- Carries a strip of lamps behind a curved window in a robot's base.
- Datum: the robot's upright axis, and the top of the deck on which the part stands.
- Window: 44 degrees wide, 16 mm high, centred 31.5 mm above the deck, in a wall of 268.8 mm inside radius.
- A 2 mm lens lies against the inside of that wall.
- Lamp strip: self-adhesive, 12 mm high, 46 degrees long, 0.5 mm thick, with lamps 1.6 mm tall. The lamps need 2 to 5 mm of air to the lens.
- A 4 mm foot plate on the deck lies inside the part and is cut to suit it.
- The next deck is 75 mm above this one.
- Load: its own weight and the strip's.
- 600 a year, two in each robot.

The lamps must keep an even distance from a curved lens, so the carrier is a strip rolled about the same axis.

Its outer face has a radius of 262.5 mm. Adding 0.5 mm of strip and 1.6 mm of lamp brings the lamps to 264.6 mm. The lens begins at 266.8 mm, which leaves 2.2 mm of air.

The arc is 48 degrees, two more than the lamp strip, so the adhesive is backed right to its ends. The height is 52 mm. The carrier's lower edge stands on the deck and its top reaches 12.5 mm above the window, so white-coated steel fills the view behind the lamps.

DC01 of 1.5 mm rolls easily, holds its curve and can be welded to the foot. A flat blank about 220 mm long and one pass through the rolls need no tool of their own.

The part in build123d (millimetres):

```python
"""Light carrier. Its z = 0 lies at half its height, 26 mm above the deck on which it stands."""

import math
from build123d import *

LIGHT_SHEET = 1.5
LAMP_ARC = 44
LAMP_R = 263  # face of the strip
LAMP_TAPE = 0.5
LAMP_CARRIER_R = LAMP_R - LAMP_TAPE
LAMP_CARRIER_H = 52


def polar(radius, bearing, z=0):
    return (radius * math.sin(math.radians(bearing)), -radius * math.cos(math.radians(bearing)), z)


def radial_plane(bearing):
    """An upright plane through the middle, with its x along that bearing and its y up."""
    return Plane(origin=(0, 0, 0), x_dir=polar(1, bearing), z_dir=polar(1, bearing - 90))


radius = LAMP_CARRIER_R
t = LIGHT_SHEET
height = LAMP_CARRIER_H
arc = LAMP_ARC + 4

with BuildPart() as strip:
    with BuildSketch(radial_plane(-arc / 2)):
        with Locations((radius - t / 2, 0)):
            Rectangle(t, height)
    revolve(axis=Axis.Z, revolution_arc=arc)

result = strip.part
```
